- Steadies a 0.64 mm syringe needle midway, so that it does not buckle when it pierces a septum.
- Datum: the needle's axis, z up from the top of the carrying arm.
- Arm: 5 mm thick, with a 6.0 mm hole.
- At rest, the syringe's 4 mm ferrule ends at z = 10, and the lower guide holds the needle closely from z = -69.
- As the needle goes in, the arm rises 25 mm relative to the syringe, and the ferrule then reaches down to z = -15.
- At that point the lower guide meets the arm's underside. Its bore is 10.5 mm for 11 mm, then 7 mm for 5 more.
- Solvent vapour; the needle must not be scratched.
- Yearly need: 300.

Left alone, the needle is free over 79 mm, from ferrule to lower guide. A close hole ending at z = -19 cuts the longest free length to 50 mm, which raises the buckling load by (79 / 50)² = 2.5.

Acetal suits it: it resists the vapour, does not scratch steel and turns cleanly from bar. The piece is 19 mm long. A 6.05 mm spigot presses into the arm, and a 10 mm shoulder sits under it.

The upper bore is 4.3 mm and 16 deep, so the ferrule enters with 1 mm to spare at the end. Only the last 2.1 mm is a close 1.2 mm hole for the needle. Outside, the nose tapers from 10 to 6.4 and then 4.4 mm. It follows the stepped bore of the lower guide and stops 2 mm above its floor.

On a flat floor round the 1.2 mm hole, the needle's point would catch when a syringe is fitted. So the 4.3 mm bore ends in a 118° cone down to that hole, such as a drill leaves. Begun at 16 mm, it is 0.9 mm deep.

CAD program (build123d, mm):

```python
"""Upper needle guide. The arm's top, the brief's z = 0, lies at z = -93 here."""

from build123d import *

UP = (0, 0, 1)
RIGHT = (1, 0, 0)
REAR = (0, 1, 0)
GUIDE_ARM_Z = (-98, -93)


def facing(way, spot):
    return Plane(spot, RIGHT if abs(way[0]) < 0.9 else REAR, way).location


def round_body(*profile):
    """A solid of revolution about z; the profile is (diameter, z), closed along the axis unless it is a ring."""
    with BuildPart() as body:
        with BuildSketch(Plane.XZ):
            Polygon(*[(d / 2, z) for d, z in profile], align=None)
        revolve(axis=Axis.Z)
    return body.part


def turned(*profile, at=(0, 0, 0), way=UP, mode=Mode.ADD):
    add(facing(way, at) * round_body(*profile), mode=mode)


def bore(way, spots, *profile):
    """Holes that open toward way; the profile is (diameter, depth) from the mouth inward."""
    tool = round_body((0, -profile[0][1]), *[(d, -depth) for d, depth in profile], (0, -profile[-1][1]))
    add([facing(way, spot) * tool for spot in spots], mode=Mode.SUBTRACT)


UPPER_GUIDE_L = 19
UPPER_GUIDE_BORE = ((4.3, 0), (4.3, 16), (1.2, 16.93), (1.2, UPPER_GUIDE_L))  # a 118° cone leads the needle's point into the close hole
steps = UPPER_GUIDE_BORE

low, top = GUIDE_ARM_Z
end = top - UPPER_GUIDE_L
with BuildPart() as guide:
    turned((0, end), (4.4, end), (6.4, end + 3), (10, end + 7), (10, low), (6.05, low), (6.05, top - 0.3), (5.6, top), (0, top))
    bore(UP, [(0, 0, top)], *steps)

result = guide.part
```
